Limit sensors on a linear module need a mount that lets them be set anywhere along its 200 mm rail, on whichever side the customer prefers. The sensors clamp with M3 screws into plate nuts 7 mm wide and 1.5 mm thick, which must slide past whatever holds the mount; the rail's flank, flat from 1.7 to 22.5 mm above the seating face, has M3 threads 4.3 mm deep at 50 and 150 mm from its end, 14.5 mm above the seating face. The mount may stand out up to 12 mm, carries only the light sensors, works indoors, and is needed 3,000 times a year.

The same section all along, with a slot for nuts, calls for an extrusion: 6063-T6, sawn to 200 mm, drilled and anodised. It also serves longer rails from the same die.

The section is a C, 10 mm wide and 6 mm deep. Its cavity is 7.6 mm wide, so the 7 mm nuts slide but cannot turn. The 5 mm slot has edges rounded by 0.4 mm, and so have the cavity's corners, which leaves a centred nut 0.5 mm of flat lip to pull on at each side.

The height follows from letting the nuts pass the fixing screws. An M3 button head is 1.65 mm high and sits on the 1.5 mm base. Under the 1.2 mm lips that leaves another 1.65 mm, enough for a 1.5 mm nut. At the two screws the slot is opened to 6 mm so that the heads can enter. The 3.4 mm holes match threads on both flanks, since their pattern is symmetrical along the rail.

CAD program (CadQuery, mm):

```python
"""Sensor rail: x runs along it from its end, and z out from the linear module's flank.

y = 0 lies at the height of the flank's threads, 14.5 mm above the seating face."""

import cadquery as cq

CLEAR = {2.5: 2.9, 3: 3.4, 4: 4.5, 5: 5.5}
RAIL_L = 200
MOUNT_PITCH = 100
SENSOR_W = 10
SENSOR_H = 6
SENSOR_SLOT = 5
SENSOR_R, SENSOR_HEAD_D = 0.4, 6
SENSOR_WALL = 1.2
SENSOR_BASE = 1.5
MOUNT_X = [RAIL_L / 2 + side * MOUNT_PITCH / 2 for side in (-1, 1)]

cavity = (
    cq.Workplane("XY", origin=(0, 0, SENSOR_BASE))
    .box(
        RAIL_L,
        SENSOR_W - 2 * SENSOR_WALL,
        SENSOR_H - SENSOR_BASE - SENSOR_WALL,
        centered=(False, True, False),
    )
    .edges("|X")
    .fillet(SENSOR_R)
)
slot = cq.Workplane("XY", origin=(0, 0, SENSOR_H)).box(
    RAIL_L, SENSOR_SLOT, SENSOR_H, centered=(False, True, True)
)

rail = (
    cq.Workplane("XY")
    .box(RAIL_L, SENSOR_W, SENSOR_H, centered=(False, True, False))
    .edges("|X")
    .fillet(SENSOR_R)
    .cut(cavity)
    .cut(slot)
    .edges("|X")
    .filter(lambda e: abs(abs(e.Center().y) - SENSOR_SLOT / 2) < 0.01)
    .fillet(SENSOR_R)
)

rail = (
    rail.copyWorkplane(cq.Workplane("XY", origin=(0, 0, SENSOR_H)))
    .pushPoints([(x, 0) for x in MOUNT_X])
    .cboreHole(CLEAR[3], SENSOR_HEAD_D, SENSOR_H / 2)
)

result = rail
```
